- Job: end the turn of a soldering iron's shaft at about 185 degrees each way, so that a full circle stays usable.
- Datum: the shaft's axis, and the top face of its bearing housing (height 0).
- A 6 mm plate lies on the housing. It has a slot 6.2 wide with 13.8 between its end centres. The slot runs crosswise to a radius, its middle 21 from the axis. The plate may be relieved from below by up to 1.7.
- An M4 set screw turns with the shaft at height 11 and reaches out to radius 22.5. At mid-turn it points away from the slot.
- A pulley flange turns above, its underside at height 14.
- The motor can push with 1.35 N m.
- The part must slide freely and not climb out. 400 a year.

A fixed stop would block the screw before a full turn. A pin that the screw pushes along the slot gives the extra angle. With a 6 mm pin the travel is 7 each way. There the pin's centre lies 18.4 degrees off the middle, and the screw touches it 13.1 degrees earlier, so the shaft stops 5.4 degrees past the half turn.

The pin is turned from 303 stainless bar and parted off. A foot 9 across and 1.5 high runs in the relief under the plate and can't pass the 6.2 slot, so nothing else has to hold the pin. The total height of 13.5 covers the whole screw, whose top is at 13, and lies 0.5 under the flange. The foot can rise by 0.2 in the relief, which still leaves 0.3.

At full motor torque the screw pushes with 1.35 / 0.0216 = 62 N, 5 mm above the plate. That bends the pin with 310 / 21.2 = 15 MPa.

Foot and slot are greased at assembly, because a dry pin isn't sure to slide freely. The screw pushes 11 above the housing, and only the foot keeps the pin from tipping, over a length of about 8. Its front and rear edges then each press with 11 / 8 = 1.4 times the push, so the pin jams once friction passes 1 / 2.8 = 0.36, or about 0.3 where the screw first meets it at an angle. Dry steel on aluminium can exceed that. Greased, it stays at about 0.15, half the lower limit, so the pin slides.

The model, in build123d:

```python
"""Stop pin, upright on its own axis, not the shaft's; z = 0 is the foot's underside, which lies on the housing."""

from build123d import *

R_STOP_D = 6
R_STOP_H = 13.5
R_STOP_FOOT = (9, 1.5)  # greased at assembly, as is the slot; dry, the pin could jam


def profile(*points):
    """The half section (radius, z) of a round piece."""
    with BuildSketch(Plane.XZ) as section:
        Polygon(*points, align=None)
    return section.sketch


r, (foot, height) = R_STOP_D / 2, R_STOP_FOOT
with BuildPart() as pin:
    revolve(profile((0, 0), (foot / 2, 0), (foot / 2, height), (r, height), (r, R_STOP_H - 0.4), (r - 0.4, R_STOP_H), (0, R_STOP_H)), Axis.Z)

result = pin.part
```
